Both wheels on one side of a disposal robot are driven from a single motor by two chains, one to each axle, at the motor's own speed. The chains are ISO 606 05B with an 8 mm pitch, and the motor's sprocket has 19 teeth in each row. This part drives the axle, which is 20 mm in diameter with a 6 mm key. It fills the 17 mm between the axle's shoulder and a spacer ring, both 25 mm across. On half the axles the chain's middle runs 1.4 mm from the shoulder, and on the other half 15.6 mm. If one wheel does all the work, it takes 25 N m. The chain case is closed; 80 pieces a year.

The two chain lines lie equally far from the two ends of the 17 mm space. One row of teeth flush with one end therefore serves both: the sprocket is simply turned round on every second axle, and only one part is made and stocked.

Equal speed means 19 teeth, on a pitch radius of 24.3 mm. At 25 N m the chain pulls with 1.03 kN, about a quarter of what a 05B chain breaks at. The teeth are 2.8 mm wide, to enter the 3 mm between the chain's inner plates. With square side edges there would be only 0.1 mm to spare on each side, and the plates could catch on the tips. Both sides of the teeth are therefore relieved by a turned radius of 8 mm that takes off 1 mm at the tip and leaves 0.8 mm there. That gives the plates 1.1 mm on each side where they first meet a tooth.

I turn it from C45, broach the keyway and mill the teeth. The boss is 31 mm across, which leaves 2.7 mm over the keyway. It runs the full 17 mm, so that the axle's nut can clamp through it.

The model, in FreeCAD:

```python
"""Axle sprocket."""

import math
import FreeCAD as App
import Part
from FreeCAD import Vector


def polar(r, degrees, about=(0, 0)):
    return (about[0] + r * math.cos(math.radians(degrees)), about[1] + r * math.sin(math.radians(degrees)))


SLIP = 0.03
KEY_W = 6
KEY_TOP = 2.8
KEY_PLAY = 0.04
SHAFT_D = 20
CHAIN_PITCH, ROLLER_D, SPROCKET_TEETH, TOOTH_W, SPROCKET_L, SPROCKET_D = 8, 5, 19, 2.8, 17, 52
CHAIN_R = CHAIN_PITCH / 2 / math.sin(math.pi / SPROCKET_TEETH)
RELIEF_R, RELIEF = 8, 1  # on both sides of the teeth: its radius, and what it takes off at the tip


def joined(arcs):
    """A face from single points and (start, middle, end) arcs, with straight lines between them."""
    arcs = [[Vector(x, y, 0) for x, y in arc] for arc in arcs]
    edges = []
    for this, following in zip(arcs, arcs[1:] + arcs[:1]):
        if len(this) == 3:
            edges.append(Part.Arc(*this).toShape())
        if this[-1].distanceToPoint(following[0]) > 1e-6:
            edges.append(Part.LineSegment(this[-1], following[0]).toShape())
    return Part.Face(Part.Wire(edges))


def drilled(shape, z, d, depth, lead):
    shape = shape.cut(Part.makeCylinder(d / 2, depth, Vector(0, 0, z - depth)))
    return shape.cut(Part.makeCone(d / 2, d / 2 + lead, lead, Vector(0, 0, z - lead)))


def keyway(shape, bore, z0, z1, width=KEY_W + KEY_PLAY, top=KEY_TOP):
    return shape.cut(Part.makeBox(bore / 2 + top, width, z1 - z0, Vector(0, -width / 2, z0)))


def sprocket_row(z):
    step, arcs = 360 / SPROCKET_TEETH, []
    for k in range(SPROCKET_TEETH):
        roller = polar(CHAIN_R, k * step)
        arcs += [[polar(ROLLER_D / 2 + 0.1, k * step + a, roller) for a in (242, 180, 118)], [polar(SPROCKET_D / 2, (k + 0.5) * step + a) for a in (-1.6, 0, 1.6)]]
    return joined(arcs).translated(Vector(0, 0, z))


def blank_section():
    """Half the section of the turned disc for the teeth. The arcs of its relief meet beyond the tips."""
    start = SPROCKET_D / 2 - math.sqrt(RELIEF_R ** 2 - (RELIEF_R - RELIEF) ** 2)
    sweep = math.degrees(math.acos(1 - TOOTH_W / 2 / RELIEF_R))
    low = [polar(RELIEF_R, sweep * f - 90, (start, RELIEF_R)) for f in (0, 0.5, 1)]
    high = [(r, TOOTH_W - z) for r, z in low[::-1]]
    return joined([[(0, 0)], low, high, [(0, TOOTH_W)]]).rotated(Vector(0, 0, 0), Vector(1, 0, 0), 90)


sprocket = blank_section().revolve(Vector(0, 0, 0), Vector(0, 0, 1), 360)
sprocket = sprocket.common(sprocket_row(-1).extrude(Vector(0, 0, TOOTH_W + 2)))  # the teeth, milled right through the disc
sprocket = sprocket.fuse(Part.makeCylinder(31 / 2, SPROCKET_L)).removeSplitter()
sprocket = drilled(sprocket, SPROCKET_L, SHAFT_D + SLIP, SPROCKET_L, 0.5)
sprocket = keyway(sprocket, SHAFT_D, 0, SPROCKET_L)

result = sprocket.removeSplitter()
Part.show(result)
```
